We need the hinge pin for a drone's folding arm, 900 a year. It passes through two cheeks, each with a 6 mm H7 bore, that measure 48 mm over their outer faces, and through the arm's 33 mm wide sleeve between them.

Measured from the outer face of the far cheek, the pin then carries two nested disc springs, 1.5 mm high when pressed and 6.2 mm in the bore, a 1.6 mm washer with a 6.4 mm bore, and an M5 lock nut 6.2 mm high. The nut sets the springs to 1,300 N, and must be able to follow as the hinge's friction washers wear.

A hard landing puts 1,100 N across the pin. The arm is folded by hand a few times a day, in fertiliser and rain, with no grease. The nut must be tightened with plain spanners.

Fertiliser and dry hand folding call for stainless, and 303 turns easily. The shank is 5.97 mm, a close running fit in the 6 mm bores. Across it, 1,100 N on two sections gives about 20 MPa. Bending counts for more. The sleeve is much stiffer than the pin and loads it near the sleeve's ends, which lie 4.5 mm from the middle of each cheek: half the cheek's 6 mm and a 1.5 mm friction washer. 550 N at 4.5 mm is 2,475 N mm, and on the shank's 20.9 mm³ that gives about 120 MPa. The springs' pull adds 46 MPa, which makes about 165 MPa, and annealed 303 yields at about 240 MPa.

The shank is 50.3 mm long. It passes the cheeks and springs and ends halfway through the washer, so both stay centred on it, and the nut can still move in by 0.8 mm before it meets the shoulder. The M5 thread is smaller than the shank and passes the bores freely. With its run-out groove it is 9 mm long, so about 2 mm stands out of the lock nut.

A groove 3.8 mm across and 1.5 mm wide ends the thread cleanly. It is the weakest section in tension: 1,300 N on 11.3 mm² gives 115 MPa.

The 10 mm head has two milled flats, 8 mm apart, for a spanner. They stop 0.8 mm short of the cheek, which leaves a full round face to bear on it.

CAD program (CadQuery, mm):

```python
"""Pivot pin. z = 0 is the head's underside, on the near cheek; the far cheek's outer face is at z = -48."""

import cadquery as cq

CHEEK_T, CHEEK_GAP = 6, 36
NUT_WASHER_T = 1.6
DISC_T = 0.7
DISC_CONE = 0.1
FORK_W, DISCS_H = CHEEK_GAP + 2 * CHEEK_T, 2 * DISC_T + DISC_CONE
PIN_D, PIN_GRIP, PIN_THREAD, PIN_HEAD_D, PIN_HEAD_H, PIN_FLATS = 5.97, FORK_W + DISCS_H + NUT_WASHER_T / 2, 9, 10, 3, 8
SIDES = (-1, 1)

PIN_LAND, PIN_RELIEF = 0.8, (3.8, 1.5)
PIN_OUTSIDE = [
    (2, -PIN_GRIP - PIN_THREAD),
    (2.5, 0.5 - PIN_GRIP - PIN_THREAD),
    (2.5, -PIN_GRIP - PIN_RELIEF[1]),
    (PIN_RELIEF[0] / 2, -PIN_GRIP - PIN_RELIEF[1]),
    (PIN_RELIEF[0] / 2, -PIN_GRIP),
    (2.5, -PIN_GRIP),
    (PIN_D / 2, 0.5 - PIN_GRIP),
    (PIN_D / 2, 0),
    (PIN_HEAD_D / 2, 0),
]

pin = (
    cq.Workplane("XZ")
    .polyline([
        (0, -PIN_GRIP - PIN_THREAD),
        *PIN_OUTSIDE,
        (PIN_HEAD_D / 2, PIN_HEAD_H - 0.4),
        (PIN_HEAD_D / 2 - 0.4, PIN_HEAD_H),
        (0, PIN_HEAD_H),
    ])
    .close()
    .revolve(360, (0, 0, 0), (0, 1, 0))
)

flats = (
    cq.Workplane("XY", origin=(0, 0, PIN_LAND))
    .pushPoints([(0, s * (PIN_FLATS + 4) / 2) for s in SIDES])
    .rect(PIN_HEAD_D, 4)
    .extrude(PIN_HEAD_H)
)

result = pin.cut(flats)
```
